A toy robot's left arm is a hollow shell in two halves, and this is the front one. Coordinates in mm: x from the robot's middle, height from the floor, depth forward of the seam.
- Shoulder: a ball 26.8 across at x 43.7, height 136.2. The arm enters it through a slot 4.1 deep on this side, which fans out 65° for the lift; each of its ends passes 5.35 from the pivot's middle.
- Inside the ball the arm lifts 65° on a 4.6 post that runs fore and aft. Hanging, it lies in the slot 35° below level and rests on the slot's end.
- Hand: its neck, 11 wide and 4.2 deep on this side, enters at x 66.5, height 104.8, tilted 5°. A flange 1.4 larger all round starts 1.8 inside the wrist.
- Back half: screw tubes with 4.75 sockets at (65.5, 115.5) and (63, 128.5).
- A child may pull the hand with 70 N, down or, with the arm lifted to its stop, up. On the hanging arm the pull acts at x 68, height 94; both halves share it.
- Build rate: 100,000 robots a year.

With the arm lifted, an upward pull of 70 N acts 48.5 mm outside the pivot and presses the arm on its stop with 3.4 N·m. The tongue that enters the ball carries that, so it is as big as the slot lets it be: 10.6 mm wide and 3.8 mm deep in this half. A channel in its back keeps the plastic near 1.6 mm thick, so it doesn't sink. The two halves' tongues together have a section modulus of about 112 mm³, so the stress within them is at most 30 MPa, where ABS yields at about 40 MPa. The tongue ends in a round eye with a 4.95 mm hole for the post.

The tongue's other end meets the 1.6 mm wall round the ball. There 2.5 N·m still has to pass, half of it in each half of the arm, so each side of this tongue pushes or pulls the wall with about 160 N, some 6 mm from the front skin. With only the hollow behind it, a strip 12 mm wide would bend to roughly (160 × 6 / 2) / (12 × 1.6² / 6) = 94 MPa, over twice the yield. So two ribs 1.2 mm thick and as deep as the hollow carry the tongue's sides on for 15 mm, joined to the front skin and to the two screw bosses, which stand in line with them. The ribs bear about 160 × 8 / (1.2 × 15² / 6) = 28 MPa. The raised panel over them makes the skin 2.4 mm thick, so they leave little sink. The back half's designer is asked for the same two ribs, joined to the screw tubes there and kept out of the screws' holes.

Round the ball the shell is cut back to leave a 0.3 mm gap. At the wrist a slot in the 1.6 mm end wall closes round the hand's neck, with the flange trapped behind it, so the hand needs no screw.

Two bosses pass the seam by 1 mm into the back half's sockets. All screws then enter from behind and the front stays clean. The half is injection moulded, with every hollow open to the seam.

The part in build123d (millimetres):

```python
"""Left arm front."""

import math
from functools import cache
from build123d import *

def rect(x0, x1, y0, y1, *radius):
    return [(x, y, *radius) for x, y in ((x0, y0), (x1, y0), (x1, y1), (x0, y1))]


WALL = 1.6
RIB = 1.2
DRAFT = 0.6  # degrees, on bosses and ribs
SKIN_DRAFT = 2  # degrees, where a skin leaves its parting line
RELIEF, BEVEL = 0.8, 0.6  # height of the raised panels, and half the width of their sloping edge
SCREW = 2.3
PILOT = 1.85
BOSS = 4.6
SPIGOT = 1  # a boss enters its tube by this, and so locates the halves
SHOULDER, BALL_R = (43.7, 136.2), 13.4
ARM = [(53, 144.6), (62, 140.3), (66.8, 136), (73, 128.2), (76.3, 120), (77.6, 110), (75.8, 101), (65, 96.5), (55.5, 100), (50, 113), (46.2, 122.4), (46, 130), (49, 139)]
ARM_CENTRE, ARM_FULL = (64, 118), 0.62
ARM_DEPTH = 12
ARM_PLATE = [(82, 113.3), (70, 110.6, 20), (57.5, 110.3, 4), (51, 125), (51, 135), (58.8, 135, 1), (58.8, 150), (82, 150)]
ARM_STRIPE = [(74.6, 129.5), (69.5, 122, 12), (59.3, 117.2, 1.4), (59.3, 113.6, 1.4), (67, 114, 20), (76, 117.4, 1.5), (74.2, 124)]
WRIST, WRIST_ANGLE = (66.5, 104.8), 5
WRIST_X, WRIST_Z = 5.5, 4.2  # half sizes of the hand's neck
ARM_SCREWS = [(65.5, 115.5), (63, 128.5)]
TONGUE_WAY = -35
ARM_EYE = 10.6
ARM_TONGUE = 3.8
FRICTION_RING = (4.5, 1.5)


def tan(degrees):
    return math.tan(math.radians(degrees))


def around(points):
    """Each point of a closed outline with its two neighbours."""
    return zip(points[-1:] + points[:-1], points, points[1:] + points[:1])


def outward(points):
    """Gives the outward normal to a direction along the outline."""
    turn = math.copysign(1, sum(b[0] * c[1] - b[1] * c[0] for _, b, c in around(points)))
    return lambda way: Vector(way.Y, -way.X) * turn


def outline_edges(points, z=0.0, grow=0.0):
    """The lines and arcs of an outline at height z, moved outward by grow."""
    normal, ends, edges = outward(points), [], []
    for (a, b, c), point in zip(around([Vector(p[0], p[1], z) for p in points]), points):
        u, v = (b - a).normalized(), (c - b).normalized()
        mitre = (normal(u) + normal(v)) / (1 + u.dot(v))
        corner, convex = b + mitre * grow, math.copysign(1, normal(v).dot(u))
        radius = max(point[2] + grow * convex, 0.1) if len(point) > 2 else 0
        run = radius * tan(u.get_angle(v) / 2)
        ends.append((corner - u * run, corner - (mitre - mitre.normalized()) * radius * convex, corner + v * run))
    for _, here, following in around(ends):
        if (here[2] - here[0]).length > 1e-6:
            edges.append(Edge.make_three_point_arc(*here))
        edges.append(Edge.make_line(here[2], following[0]))
    return edges


def outline(points, z=0.0, grow=0.0):
    return Wire(outline_edges(points, z, grow))


def slab(points, z0, z1, draft=0.0, grow=0.0):
    """An outline drawn from z0 to z1; it widens on the way by the draft angle."""
    if not draft:
        return Solid.extrude(Face(outline(points, z0, grow)), (0, 0, z1 - z0))
    return Solid.make_loft([outline(points, z0, grow), outline(points, z1, grow + abs(z1 - z0) * tan(draft))], ruled=True)


def rod(at, d, z0, z1, draft=0.0):
    """A pin or hole of diameter d at z0; it widens toward z1 by the draft angle."""
    base, length = Plane((at[0], at[1], z0), x_dir=(1, 0, 0), z_dir=(0, 0, z1 - z0)), abs(z1 - z0)
    return Solid.make_cone(d / 2, d / 2 + length * tan(draft), length, base) if draft else Solid.make_cylinder(d / 2, length, base)


def turned(profile):
    """A profile (radius, z) turned about Z."""
    return Solid.revolve(Face(Plane.XZ * outline(profile)), 360, Axis.Z)


def above(z, reach=300):
    return slab(rect(-reach, reach, -reach, reach), z, z + reach)


def sewn(nets, rims):
    """The solid inside cubic patches (nets of 4 x 4 points), closed by flat faces (rims: lists of Bezier spans)."""
    span = lambda points: Edge.make_bezier(*points) if len(points) > 2 else Edge.make_line(*points)
    return Solid(Shell([Face.make_bezier_surface(net) for net in nets] + [Face(Wire([span(s) for s in rim])) for rim in rims]))


def dome(points, centre, height, full, flat=0.1, grow=0.0, closed=False):
    """A smooth skin that rises from a curve through the points to a crown over centre.

    full: 0.55 gives an ellipse in section, 0.9 a rounded box; a third number at a point sets it there.
    flat: the share of the outline that stays flat on top. closed: with its mirror image below Z = 0.
    """
    spots, middle, normal = [Vector(p[0], p[1]) for p in points], Vector(*centre), outward(points)
    ways = [((b - a).normalized() * (c - b).length + (c - b).normalized() * (b - a).length).normalized() for a, b, c in around(spots)]
    knots = [(s + normal(way) * grow, way, p[2] if len(p) > 2 else full) for s, way, p in zip(spots, ways, points)]
    top = Vector(0, 0, height + grow)
    lean = tan(SKIN_DRAFT) * height / min((s - middle).length for s in spots)

    def meridian(spot, k):
        return [middle + (spot - middle) * f + top * h for f, h in ((1, 0), (1 - lean * k, k), (flat + (1 - flat) * k, 1), (flat, 1))]

    nets = []
    for _, (a, u, j), (b, v, k) in around(knots):
        third = (b - a).length / 3
        nets.append([meridian(a, j), meridian(a + u * third, j), meridian(b - v * third, k), meridian(b, k)])
    under = [[[Vector(p.X, p.Y, -p.Z) for p in line] for line in net] for net in nets] if closed else []
    rim = lambda patches, i: [[line[i] for line in net] for net in patches]
    return sewn(nets + under, [rim(nets, 3), rim(under, 3) if closed else rim(nets, 0)])


def one(shapes):
    """The solids of a boolean's result, as one shape."""
    solids = [s for shape in (shapes if isinstance(shapes, list) else [shapes]) for s in shape.solids()]
    return solids[0] if len(solids) == 1 else Compound(solids)


def common(shape, *tools):
    """What of the shape lies in any of the tools."""
    return one(shape.intersect(tools[0] if len(tools) == 1 else one(tools[0].fuse(*tools[1:]))))


def height_of(skin, x, y):
    return max((point.Z for point, _ in skin.find_intersection_points(Axis((x, y, 0), (0, 0, 1)))), default=0)


def bevelled(points, foot, top, rise, bevel=BEVEL, flank=0.6):
    """A block over an outline. Its sides slope from the skin foot to rise above the skin top, down to a share (flank) of their height."""
    crown = max(corner.Z for corner in foot.vertices())
    level = lambda skin, p: max(height_of(skin, p.X, p.Y), flank * crown)

    def ring(grow, height):
        lines = [edge.positions([k / n for k in range(n + 1)]) for edge in outline_edges(points, 0, grow) for n in [2 + int(edge.length / 3)]]
        return [Edge.make_spline([Vector(p.X, p.Y, height(p)) for p in line], parameters=list(range(len(line)))) for line in lines]

    draft = math.copysign(0.3, bevel)
    rings = [ring(bevel + draft, lambda p: -2), ring(bevel, lambda p: level(foot, p) - 0.4),
             ring(-bevel, lambda p: level(top, p) + rise + 0.4), ring(-bevel - draft, lambda p: crown + 5)]
    sides = [Face.make_surface_from_curves(a, b) for low, high in zip(rings, rings[1:]) for a, b in zip(low, high)]
    return Solid(Shell(sides + [Face(Wire(rings[0])), Face(Wire(rings[-1]))]))


def panels(skin, outlines, rise=RELIEF, on=0.0):
    """The raised panels of a shell; skin(grow) gives its surface, and on is the height of what they stand on."""
    return common(skin(on + rise), *[bevelled(points, skin(on), skin(on), rise) for points in outlines])


def within(skin, features):
    """Bosses and ribs, cut off where they leave the skin; they may reach past the parting face."""
    return one(one(features[0].fuse(*features[1:]) if features[1:] else features[0]).cut(one(above(0).cut(skin))))


def boss(at, tip, root=50):
    return rod(at, BOSS, tip, root, DRAFT)


def pilot(at, tip, depth):
    """A boss's pilot hole with its lead-in; a negative depth goes toward -Z."""
    way = math.copysign(1, depth)
    return Pos(*at, tip) * turned([(0, -way), (SCREW / 2, -way), (SCREW / 2, 0), (PILOT / 2, way * 0.3), (PILOT / 2 - abs(depth) * tan(DRAFT), depth), (0, depth)])


def at_wrist(solid):
    return Pos(*WRIST) * Rot(0, 0, WRIST_ANGLE) * solid


@cache
def arm_skin(grow=0.0):
    return dome(ARM, ARM_CENTRE, ARM_DEPTH, ARM_FULL, grow=grow)


def arm_ends(inset=0.0):
    """What the ball and the hand take from an arm."""
    return [rod(SHOULDER, 2 * (BALL_R + 0.3 + inset), -1, 20, DRAFT), at_wrist(slab(rect(-20, 20, -20, inset), -1, 20, DRAFT))]


def arm_tongue(top, inset=0.0):
    half = ARM_EYE / 2
    return Pos(*SHOULDER) * Rot(0, 0, TONGUE_WAY) * slab([(-half, -half, half - 0.1), (17, -half), (17, half), (-half, half, half - 0.1)], 0, top, -DRAFT, -inset)


@cache
def arm_room(inset=WALL):
    return one(arm_skin(-inset).cut(*arm_ends(inset)))


def arm_channel(grow=0.0):
    return Pos(*SHOULDER) * Rot(0, 0, TONGUE_WAY) * slab(rect(4.4, 19, -3.8, 3.8), -1, ARM_TONGUE - WALL + grow, grow=grow)


def wrist_slot():
    return at_wrist(slab(rect(-WRIST_X, WRIST_X, -1, WALL + 1), WRIST_Z + 0.1, -1, DRAFT, 0.05))


def arm_ribs():
    """They carry the tongue's sides on from the wall round the ball, past the screws' bosses."""
    return [Pos(*SHOULDER) * Rot(0, 0, TONGUE_WAY) * slab(rect(12, 30, y - RIB / 2, y + RIB / 2), 0, 50, DRAFT) for y in (-4.55, 4.55)]


@cache
def arm_half():
    with BuildPart() as half:
        add(arm_skin())
        add(panels(arm_skin, [ARM_PLATE]))
        add(panels(arm_skin, [ARM_STRIPE], 0.6, RELIEF))
        add(arm_ends(), mode=Mode.SUBTRACT)
        add(arm_tongue(ARM_TONGUE))
        add([arm_room(), arm_channel(), wrist_slot(), rod(SHOULDER, BOSS + 0.35, -1, ARM_TONGUE + 1)], mode=Mode.SUBTRACT)
    return half.part


@cache
def make_left_arm_front():
    with BuildPart() as half:
        add(arm_half())
        add(within(arm_room(WALL / 2), [boss(at, -SPIGOT) for at in ARM_SCREWS] + arm_ribs()))
        add([pilot(at, -SPIGOT, 9.5) for at in ARM_SCREWS], mode=Mode.SUBTRACT)
    return half.part


def o_ring(inside, cord):
    with BuildPart() as ring:
        Torus((inside + cord) / 2, cord / 2)
    return ring.part


ring = o_ring(*FRICTION_RING)

result = make_left_arm_front()
```
